Two of these link a grip to the top of a portable case, let it lie flat, and let it rise at least 25 mm. Measured from the case's middle and top face, each pivots at x = 85.5, z = 4.2 in 3.6 mm notches in two bracket walls centred 9.1 mm either side of the centreline, and its other end slides in a slot 3.8 mm high through the grip, whose steel lining is 14 mm wide; the slot lets the bar lie at x = 52.5 at rest and stops it at x = 66.3, z = 4.8 on the grip as it lies. The grip is 21 mm wide at most, about 3.4 mm of it closes the slot's outer end, each loop takes half of a 370 N lift, and 6,000 are needed a year.

The slot is closed at its end, so a closed ring could never be fitted. I bend one wire into a rectangle with a 6 mm gap in the pivot side. The gap passes over the grip's end, and afterwards it lies between the bracket's walls, where nothing can slip out.

The length between bars is 33 mm. At the stop the bar lies 19.17 mm inward of its pivot, so it stands √(33² − 19.17²) = 26.9 mm above it and the grip has risen 26 mm. The legs are 26.5 mm apart on centre, which leaves 23.3 mm for the grip.

The inclined loop pulls 227 N, 114 N a leg. With the load even over the 14 mm lining, the bar's middle bends with 114 × (9.1 − 3.5) = 638 N mm, or 198 MPa in 3.2 mm wire. Drawn C10C bears that, and still takes the 3.5 mm centre-line bends on a wire former. Nickel plating follows.

The part in OpenSCAD (millimetres):

```openscad
// Handle loop. The wire's two ends are the pivots and lie along y; the grip's bar is at +x.

$fn = 96;
eps = 0.01;

// on the wire's centre line
WIRE = 3.2;
LOOP_L = 33;
LOOP_W = 26.5;
LOOP_R = 3.5;
LOOP_GAP = 6; // passes the grip's end, and then lies inside the bracket

y = LOOP_W / 2;

module bend() {
    rotate_extrude(angle = 90)
        translate([LOOP_R, 0])
            circle(d = WIRE);
}

// One pivot, its side of the loop and the two bends
module side() {
    translate([0, LOOP_GAP / 2, 0])
        rotate([-90, 0, 0])
            cylinder(d = WIRE, h = y - LOOP_R - LOOP_GAP / 2 + eps);

    translate([LOOP_R, y - LOOP_R, 0])
        rotate([0, 0, 90])
            bend();

    translate([LOOP_R - eps, y, 0])
        rotate([0, 90, 0])
            cylinder(d = WIRE, h = LOOP_L - 2 * LOOP_R + 2 * eps);

    translate([LOOP_L - LOOP_R, y - LOOP_R, 0])
        bend();
}

union() {
    side();
    mirror([0, 1, 0]) side();

    // The grip's bar
    translate([LOOP_L, 0, 0])
        rotate([90, 0, 0])
            cylinder(d = WIRE, h = LOOP_W - 2 * LOOP_R + 2 * eps, center = true);
}
```
